Please design the rotating cap of a drone's outrunner motor; 120,000 a year. It joins magnet ring, shaft and propeller.

Heights count from the magnet ring's upper face, up positive. The ring is 108 mm outside and 104 inside, and gets glued. The shaft is 12 mm thick; its 17 mm head bears down at +6. A spring washer, 12.2 x 15.6 mm, pushes up at -4, inside a fixed 21 mm hole whose edge is at -3. The windings also reach -3, and are 95.3 mm across there; the magnets inside the ring end at -5. Two blades pivot 36 mm either side of the shaft, on 12 mm sleeves that stand at +8. Round each sleeve lies a 24 mm washer with a 13 mm hole, also at +8, and through it goes an M6 screw that reaches 7.5 mm further down.

Full power is 8.6 N m and 183 N of lift, at about 3,650 rpm. Each blade pulls outward with some 3 kN, shared with a plate above the blades. The windings need air, and rain gets in.

Torque goes from the magnets to the blades without passing the shaft, so the cap is mainly a stiff disc between a 104 mm ring and two pads. The shaft centres it and holds it down: lift presses the cap against the shaft's head.

I die-cast it in A380 and turn only what has to fit: the spigot for the ring at 103.94 mm, the shaft's bore at 11.97 for a press fit, and the faces. The disc is 2.5 mm thick and clears the windings by 3 mm.

The pads are 26.5 mm across at the foot and 25.9 at the top, so that the whole washer is supported wherever it floats: with 0.5 mm of play to each side it needs 25. Solid, they would be the thickest spots in the casting. I core them from below and leave a boss round each M6 thread. A short rib ties each pad to the hub.

Six windows between the pads let air through. A 15.6 mm nose reaches down into the fixed hole to meet the spring washer. The rim has 20 shallow notches. Outside the fits it is painted.

The part in build123d (millimetres):

```python
"""Bell: the motor's rotating cap. The magnet ring's upper face lies at z = 64."""

import math
from collections import namedtuple
from build123d import *

BLADE_PIVOT = 36
CUT = Mode.SUBTRACT
Z = Vector(0, 0, 1)
SIDE = Plane.XZ                          # sketch in x and z
Drill = namedtuple("Drill", "at along d depth finish pitch lead", defaults=[None, None, 0])  # finish: "tap" or "ream"; pitch if it is fine; lead-in chamfer


def cos(a):
    return math.cos(math.radians(a))


def tan(a):
    return math.tan(math.radians(a))


def spot(place, x=0, y=0, z=0):
    return (place * Pos(x, y, z)).position


def way(place, direction):
    return spot(place, *direction) - place.position


def span(x0, x1, y0, y1):
    return [(x0, y0), (x1, y0), (x1, y1), (x0, y1)]


def sketch(points, r=0, inset=0, plane=Plane.XY, z=0):
    """A polygon with corners of radius r (or a point's own third number), moved in by inset."""
    flat = [Vector(p[0], p[1]) for p in points]
    turn = math.copysign(1, sum(a.cross(b).Z for a, b in zip(flat, flat[1:] + flat[:1])))
    bends = []
    for k, p in enumerate(flat):
        into, out = (p - flat[k - 1]).normalized(), (flat[(k + 1) % len(flat)] - p).normalized()
        p += Z.cross(into + out) * (turn * inset / (1 + into.dot(out)))
        radius = points[k][2] if len(points[k]) > 2 else r
        if not radius:
            bends.append([p])
            continue
        radius = max(radius - inset * math.copysign(1, turn * into.cross(out).Z), 0.3)
        half = into.get_angle(out) / 2
        crown = p + (out - into).normalized() * (radius / cos(half) - radius)
        bends.append([p - into * radius * tan(half), crown, p + out * radius * tan(half)])
    edges = []
    for here, after in zip(bends, bends[1:] + bends[:1]):
        if len(here) == 3:
            edges.append(Edge.make_three_point_arc(*here))
        edges.append(Edge.make_line(here[-1], after[0]))
    return plane.offset(z) * Face(Wire(edges))


def drafted(points, z0, z1, r=0, plane=Plane.XY, inset=0, draft=1, mode=Mode.ADD):
    """A prism that narrows from z0 to z1."""
    return loft([sketch(points, r, inset + abs(z - z0) * tan(draft), plane, z) for z in (z0, z1)], ruled=True, mode=mode)


def turned(points, r=0, inset=0, at=Location(), mode=Mode.ADD):
    """A profile of radii and heights, revolved about the z axis of at."""
    return revolve(at * sketch(points, r, inset, SIDE), Axis(at.position, way(at, Z)), mode=mode)


def pin(start, end, d, draft=0):
    start, line = Vector(start), Vector(end) - Vector(start)
    if draft:
        return Solid.make_cone(d / 2, d / 2 - line.length * tan(draft), line.length, Plane(start, z_dir=line))
    return Solid.make_cylinder(d / 2, line.length, Plane(start, z_dir=line))


def boss(x, y, z0, z1, d, draft=1, mode=Mode.ADD):
    add(pin((x, y, z0), (x, y, z1), d, draft), mode=mode)


def bore(x, y, z0, z1, d, draft=0):
    boss(x, y, z0, z1, d, draft, CUT)


def drill(holes):
    """Through holes; a thread stands at its major diameter."""
    add([pin(h.at, Vector(h.at) + Vector(h.along) * h.depth, h.d) for h in holes], mode=CUT)
    for h in holes:
        if h.lead:
            add(pin(h.at, Vector(h.at) + Vector(h.along) * (h.lead + 0.2), h.d + 2 * h.lead, 45), mode=CUT)


SHAFT_D = 12
BELL_D, BELL_Z, BELL_RIM, SPIGOT_D, SPIGOT_Z, PAD_Z = 108, 64, 67.2, 104, 60.5, 72
BELL_NOSE, BELL_NOSE_D, BELL_TOP, SHAFT_FIT, SPIGOT_FIT = 60, 15.6, 70, SHAFT_D - 0.03, SPIGOT_D - 0.06
RIM_NOTCHES, RIM_NOTCH, RIM_FLOOR = 20, span(51.8, 57, -5, 5), 65.6
PAD_D = 26.5                                 # the whole of a blade's 24 mm washer lies on it, wherever it floats
BELL_HOLES = [Drill((s * BLADE_PIVOT, 0, PAD_Z), -Z, 6, 9, "tap") for s in (1, -1)]


def pad_pockets():
    """They core the blade pads out from below, round the screws' bosses"""
    return [turned([(6.3, BELL_Z - 1, 0), (10.7, BELL_Z - 1, 0), (10.3, PAD_Z - 2.7), (6.7, PAD_Z - 2.7)], 1, at=Pos(x, 0, 0), mode=Mode.PRIVATE) for x in (BLADE_PIVOT, -BLADE_PIVOT)]


def bell_body(stock):
    """Vented rotor cap with the two blade pads; with stock, the casting."""
    with BuildPart() as part:
        hole, spigot, nose, lean = SHAFT_FIT / 2 - stock, SPIGOT_FIT / 2 + stock, BELL_NOSE_D / 2, stock and 0.25
        turned([(hole, BELL_NOSE - stock), (nose, BELL_NOSE - stock), (nose + 0.15, 62), (10, 62), (10.2, BELL_Z), (49.4, BELL_Z), (49.6, SPIGOT_Z),
                (spigot, SPIGOT_Z), (spigot + lean, BELL_Z - stock), (BELL_D / 2 + stock + lean, BELL_Z - stock), (BELL_D / 2 + stock, BELL_RIM), (51.4, BELL_RIM), (50.6, 66.5), (11, 66.5),
                (10.5, BELL_TOP), (hole - lean, BELL_TOP)])
        for s in (1, -1):
            boss(s * BLADE_PIVOT, 0, 66, PAD_Z + stock, PAD_D, 3)
            drafted(span(s * 9, s * 30, -2.2, 2.2), 66, 69.5, draft=3)
            if stock:
                bore(s * BLADE_PIVOT, 0, PAD_Z + stock, BELL_Z, 4.4, 2)
        add(pad_pockets(), mode=CUT)
        for a in (45, 90, 135, 225, 270, 315):
            drafted([(22, -4), (44, -11), (44, 11), (22, 4)], 67, 63, 3, Plane.XY.rotated((0, 0, a)), draft=3, mode=CUT)
        notch = drafted(RIM_NOTCH, BELL_RIM + 0.5, RIM_FLOOR, 1, draft=5, mode=Mode.PRIVATE)
        with PolarLocations(0, RIM_NOTCHES):
            add(notch, mode=CUT)
    return part.part


blank = bell_body(0)
holes = BELL_HOLES

with BuildPart() as part:
    add(blank)
    drill(holes)

result = part.part
```
